An arch over a vehicle's deck carries a satellite terminal and a camera above the load. This is the front one of its two hoops.

- Datum: centre plane, and the top of the foot plates.
- Feet: 690 mm out on each side. The frame's edge is at 710 mm.
- An equipment tray, 450 mm wide, rests on the hoop's top at a height of 900 mm, 195 mm behind the feet.
- A small antenna stand sits on the top bar, 345 mm from the centre.
- The camera hangs 130 mm below the top bar.
- Cargo passes through, up to 600 mm out on each side and 644 mm high.
- Load: 0.5 kN sideways at the top, its half of a person's pull; the equipment weighs only a few kilograms.
- Vibration, rain and branches. 150 a year.

The brief asks for a wide, clear opening with a straight bar on top. I bend one 38 x 2.5 mm S235 tube into a portal, so there is no joint at the corners, which a sideways pull bends.

The top bar's axis is 881 mm up, which puts its upper side at 900 mm under the tray. Each leg tucks in by 1.8 degrees to a shoulder 668 mm out and 699 mm up, then slopes in to 457 mm. The bar is straight to about 428 mm, so tray and stand both sit on straight tube. Below the camera there is 732 mm, against the 644 mm needed.

The whole hoop lies in one plane that leans back 12.5 degrees. It can therefore be bent flat, in four bends of 76 mm radius, without turning the tube. The ends are milled level afterwards.

As a portal fixed at its feet it sees about 500 x 881 x 0.3 = 132 N m there, or 57 MPa.

CAD program (build123d, mm):

```python
"""Front hoop. y runs to the rear, and the feet stand at y = 391."""

from math import radians, sin, tan
from build123d import *

TAIL_Y = 1220
DECK_Z = 870
DECK_HALF = 710
BEAM = 40
BEAM_X = DECK_HALF - BEAM / 2
FRONT_MEMBER_Y, REAR_BEAM_Y = -1205, TAIL_Y - BEAM / 2
TUBE_D, TUBE_WALL, TUBE_R = 38, 2.5, 76
FOOT = (110, 50, 6)
FOOT_TOP = DECK_Z + FOOT[2]
RAIL_Z = 1060
RAIL_REAR_Y = -400
RAIL_CORNER_Y = -1025
RAIL_INNER = (408, -1130)
BACK_RAIL_Z, BACK_RAIL_Y, BACK_RAIL_X, BACK_RAIL_LEAN = 1050, 1092, 392, 55
HOOP_Y, HOOP_LEAN, HOOP_GAP, HOOP_TUCK = 390, 12.5, 180, 1.8
SHOULDER_Z, CROWN_X, CROWN_Z, KNEE_Z, BACK_FOOT_Y = 1575, 457, 1757, 1113, 700
HARNESS_HOLE = 14
HARNESS_X = 320
DOWN = (Align.CENTER, Align.CENTER, Align.MAX)


def facing(origin, normal):
    return Plane(origin=origin, z_dir=normal)


def across(y, t=0):
    """An upright plane across the vehicle for a plate that lies from y to y + t; x and z keep their values."""
    return Plane(origin=(0, y + t, 0), x_dir=(1, 0, 0), z_dir=(0, -1, 0))


def bends(corners, r):
    """Start, middle and end of the bend of radius r at each inner corner of a path."""
    corners, arcs = [Vector(c) for c in corners], []
    for a, b, c in zip(corners, corners[1:], corners[2:]):
        back, on = (a - b).normalized(), (c - b).normalized()
        half = radians(back.get_angle(on)) / 2
        radius = r(back.cross(on).Z) if callable(r) else r
        arcs.append((b + back * (radius / tan(half)), b + (back + on).normalized() * (radius / sin(half) - radius), b + on * (radius / tan(half))))
    return arcs


def bent_line(corners, r):
    with BuildLine() as line:
        at = Vector(corners[0])
        for start, middle, end in bends(corners, r):
            Line(at, start)
            ThreePointArc(start, middle, end)
            at = end
        Line(at, corners[-1])
    return line.line


def bore(d, places, depth=None, plane=Plane.XY):
    """Holes square to a plane: right through, or to a depth under it."""
    with Locations([plane.location * Pos(*p) for p in places]):
        Cylinder(d / 2, depth or 3000, align=DOWN if depth else Align.CENTER, mode=Mode.SUBTRACT)


def hoop_y(z):
    return HOOP_Y + (z - DECK_Z) * tan(radians(HOOP_LEAN))


def leg_x(z):
    return BEAM_X - (z - FOOT_TOP) * tan(radians(HOOP_TUCK))


def both_legs(half):
    return [(-x, y, z) for x, y, z in half] + half[::-1]


def front_rail(s):
    return [(s * x, y, z) for x, y, z in ((BEAM_X, RAIL_REAR_Y, FOOT_TOP), (BEAM_X, RAIL_REAR_Y, RAIL_Z), (BEAM_X, RAIL_CORNER_Y, RAIL_Z), (*RAIL_INNER, RAIL_Z), (RAIL_INNER[0], FRONT_MEMBER_Y, FOOT_TOP))]


def back_rail(s):
    feet = (s * BEAM_X, BACK_RAIL_Y), (s * BACK_RAIL_X, REAR_BEAM_Y)
    return [(*feet[0], FOOT_TOP), *((x, y + BACK_RAIL_LEAN, BACK_RAIL_Z) for x, y in feet), (*feet[1], FOOT_TOP)]


CROWN_Y = hoop_y(CROWN_Z)
PATHS = {
    "front_hoop": both_legs([(BEAM_X, hoop_y(FOOT_TOP), FOOT_TOP), (leg_x(SHOULDER_Z), hoop_y(SHOULDER_Z), SHOULDER_Z), (CROWN_X, CROWN_Y, CROWN_Z)]),
    "rear_hoop": both_legs([(BEAM_X, BACK_FOOT_Y, FOOT_TOP), *((leg_x(z), hoop_y(z) + HOOP_GAP, z) for z in (KNEE_Z, SHOULDER_Z)), (CROWN_X, CROWN_Y + HOOP_GAP, CROWN_Z)]),
    "right_rail": front_rail(-1), "left_rail": front_rail(1), "right_back_rail": back_rail(-1), "left_back_rail": back_rail(1),
}
TRIM = 12  # the legs are bent long and milled level


def untrimmed(name):
    path = [Vector(p) - Vector(0, 0, FOOT_TOP) for p in PATHS[name]]
    longer = lambda end, before: end + (end - before).normalized() * TRIM
    return [longer(path[0], path[1]), *path[1:-1], longer(path[-1], path[-2])]


name = "front_hoop"

path = untrimmed(name)
line = bent_line(path, TUBE_R)
with BuildPart() as part:
    with BuildSketch(facing(path[0], path[1] - path[0])):
        Circle(TUBE_D / 2)
        Circle(TUBE_D / 2 - TUBE_WALL, mode=Mode.SUBTRACT)
    sweep(path=Wire(line.edges()))
    split(bisect_by=Plane.XY)
    if name == "rear_hoop":
        bore(HARNESS_HOLE, [(HARNESS_X, CROWN_Z - FOOT_TOP)], TUBE_D / 2, across(CROWN_Y + HOOP_GAP - TUBE_D / 2))

result = part.part
```
